- Frame of a clothes hanger: it carries the garment and seats on the rail itself.
- Datum: the point where the two shoulder lines meet. They fall 38° to each side.
- Four M4 × 40 screws (90° head, 8 mm across, 2.3 mm high) stand square to the shoulder lines, 92 and 194 mm down each. Heads must not stand proud. Two 9 mm washers and a 7 mm nut clamp behind each head; the far tip gets no nut.
- Round rails, 19 to 32 mm, enter within 65 mm of the centre. A straight upward knock must not free them.
- Load: 25 N, half on each shoulder, from 65 mm off centre outward; no lasting bend.
- Room: span 400 to 500 mm, height 200 mm, depth 25 mm. Mass: 380 g at most.
- Damp clothes, no coating, no burrs.
- The press brake has only straight and gooseneck punches.
- 1,200 a year.

The rail has to be caught from below, so the frame doubles back: two shoulder arms, two flat feet and an inner V, all from one 20 × 2 mm bar. The 40 mm screws set the distance across arm and leg, which leaves a 36 mm channel for a 32 mm rail. The right arm ends in a lip 19 mm from the datum and the left arm stops at 55 mm, so the entry is also 36 mm.

Bare stainless 304 suits damp clothes. It is ordered 1/8 hard (380 MPa), because the holes at the upper right screw see about 250 MPa and annealed bar would yield.

The returned arms would strike the brake's punches, so cut bar is folded on a bender, lip first, with a 2 mm inside radius throughout. The holes follow in a jig: 9 mm seats in the arms and, in line with them, M4 threads in the legs. Long edges are rounded to 0.3 mm and end corners to 1 mm.

CAD program (FreeCAD, mm):

```python
"""Strip.

The origin is midway between the feet, level with their undersides and at mid-width; z points up.
The datum, where the shoulder lines meet, lies TOP above it.
"""

from math import cos, radians, sin, tan

import FreeCAD as App
import Part
from FreeCAD import Vector

SPAN = 450
WIDTH = 20
THICK = 2
SLOPE = 38  # of arms and legs
DEPTH = 40  # across an arm and its leg
BEND_R = 2  # inside
CORNER_R = 1  # at both free ends, dressed by hand before folding
EDGE_R = 0.3  # deburred all round
LIP = 19  # from the outer corner of the hook
ARM_END = 55  # from that corner; leaves 36 for a rail of 19 to 32
BRACES = (92, 194)  # from that corner, down each arm
SEAT_D = 9  # 90 degree seat for a DIN 7991 M4 head
SEAT_BORE = 5.5  # leaves a land under the seat, and lies inside the nut's bearing face
LEAD_IN_D = 4.2  # chamfer where the screw enters the leg
THREAD = 4  # also tapped in the legs
SIN, COS, TAN = sin(radians(SLOPE)), cos(radians(SLOPE)), tan(radians(SLOPE))
OUTER_R = BEND_R + THICK
TOP = (SPAN / 2 - OUTER_R + OUTER_R / tan(radians(SLOPE / 2))) * TAN  # outer corner of the hook


def on_slope(side, down, below):
    """(x, z) so far down the left (-1) or right (1) arm, and so far below its outer face."""
    return side * (down * COS - below * SIN), TOP - down * SIN - below * COS


def face_line(below):
    """Sharp corners of the strip, so far below its outer face, from the end of the lip to the end of the short arm."""
    hook = TOP - below / COS
    apex = TOP - (DEPTH - below) / COS
    tip, heel = (hook - below) / TAN, (apex - below) / TAN
    return [on_slope(-1, LIP, below), (0, hook), (tip, below), (heel, below),
            (0, apex), (-heel, below), (-tip, below), on_slope(-1, ARM_END, below)]


def edges_at(shape, corners):
    """The edges across the strip at these corners."""
    return [
        edge for edge in shape.Edges
        if any((edge.CenterOfMass - Vector(x, 0, z)).Length < 0.01 for x, z in corners)
    ]


def screw_hole(side, down, below, bore, mouth):
    """Hole with a 90 degree countersink, so far down an arm, entering so far below its outer face."""
    x, z = on_slope(side, down, below)
    start, inward = Vector(x, 0, z), Vector(-side * SIN, 0, -COS)
    hole = Part.makeCylinder(bore / 2, THICK, start, inward)
    sink = Part.makeCone(mouth / 2, bore / 2, (mouth - bore) / 2, start, inward)
    return hole.fuse(sink)


outer, inner = face_line(0), face_line(THICK)
# the strip bends the other way at the apex of the legs
inside_bends = inner[1:4] + outer[4:5] + inner[5:7]
outside_bends = outer[1:4] + inner[4:5] + outer[5:7]

points = [Vector(x, -WIDTH / 2, z) for x, z in outer + inner[::-1]]
profile = Part.Face(Part.makePolygon(points + points[:1]))
strip = profile.extrude(Vector(0, WIDTH, 0))
strip = strip.makeFillet(BEND_R, edges_at(strip, inside_bends))
strip = strip.makeFillet(OUTER_R, edges_at(strip, outside_bends))

ends = [face for face in strip.Faces if abs(face.Area - WIDTH * THICK) < 0.01]
strip = strip.makeFillet(
    CORNER_R,
    [edge for face in ends for edge in face.Edges if abs(edge.CenterOfMass.y) > 0.01],
)
strip = strip.makeFillet(
    EDGE_R,
    [edge for edge in strip.Edges
     if abs(abs(edge.CenterOfMass.y) - WIDTH / 2) < 0.01 and edge.Length > WIDTH],
)

for side in (-1, 1):
    for down in BRACES:
        strip = strip.cut(screw_hole(side, down, 0, SEAT_BORE, SEAT_D))
        strip = strip.cut(screw_hole(side, down, DEPTH - THICK, THREAD, LEAD_IN_D))

result = strip
Part.show(result)
```
